Each motor has three contacts that carry its phase currents, 0.8 A continuous and 2.5 A at peak, from a cable plug to a circuit board that stands at right angles to the plug's face. The plug takes 1 mm round pins. A contact rises through a 1.1 mm hole in a plastic deck 1.5 mm thick. The neighbouring earth pin stands 4.7 mm above the deck's top and must connect first. The board's 1.2 mm solder hole has its axis 2.9 mm below the deck's top, and the board lies from 6.8 to 7.8 mm behind the contact's axis. All is later potted in resin. That makes 180,000 contacts a year.

A single bent wire goes from plug to board, which saves a joint and a loose lead. Brass wire of 1 mm fits the plug, bends easily and carries the peak at 2.5 / 0.785 = 3.2 A/mm²; gilding keeps the contact resistance low.

The tip stands 4.2 mm above the deck, 0.5 mm less than earth, so earth connects first. The bend has a 1.2 mm radius on the wire's centre line. It ends 1.7 mm below the deck's top, 0.2 mm clear of the underside, so only straight wire stands in the hole.

The tail is 8.1 mm long from the contact's axis and comes 0.3 mm out of the board for the solder. Both ends have a 0.25 mm chamfer: one leads into the plug, the other into the board. The tail lies in the potting, which backs the pin when a plug is pushed on.

CAD program (CadQuery, mm):

```python
"""Phase pin."""

import cadquery as cq

BRAKE_X = 49  # seam between stator housing and brake housing
SHEET_T, SHEETS = 0.5, 60
STACK = SHEET_T * SHEETS
STACK_X = 12  # 0.7 of resin covers the front winding head
INSULATOR_H = 4.3
RING_X = STACK_X + STACK + INSULATOR_H  # connection board
RING_T = 1
PAD_X = 30
POWER_X = (PAD_X + BRAKE_X) / 2
POWER_BASE = (16.2, 23.8, 3.7)
POWER_FLOOR = 20.4
PIN_D, PIN_NOSE = 1, 0.25  # all contacts
PHASE_TIP = 4.2
PHASE_BEND = 1.2
LEAD_Z, LEAD_END = 21.2, RING_X + RING_T + 0.3  # height of the phase pins' tails over the axis, and their end


def phase_path():
    """Nose, corner and tail, as (x, z): x runs from the contact's axis towards the board, z up from a level 3.7 below the deck's top."""
    low = LEAD_Z - POWER_FLOOR
    return (0, POWER_BASE[2] + PHASE_TIP), (0, low), (LEAD_END - POWER_X, low)


def make_phase_pin():
    """Its tail is soldered in the connection board and lies in the potting, which backs it against the plug."""
    nose, corner, tail = phase_path()
    path = (
        cq.Workplane("XZ")
        .moveTo(*nose)
        .lineTo(corner[0], corner[1] + PHASE_BEND)
        .tangentArcPoint((corner[0] + PHASE_BEND, corner[1]), relative=False)
        .lineTo(*tail)
    )
    return (
        cq.Workplane("XY")
        .workplane(offset=nose[1])
        .circle(PIN_D / 2)
        .sweep(path)
        .faces(">Z or >X")
        .edges()
        .chamfer(PIN_NOSE)
    )


result = make_phase_pin()
```
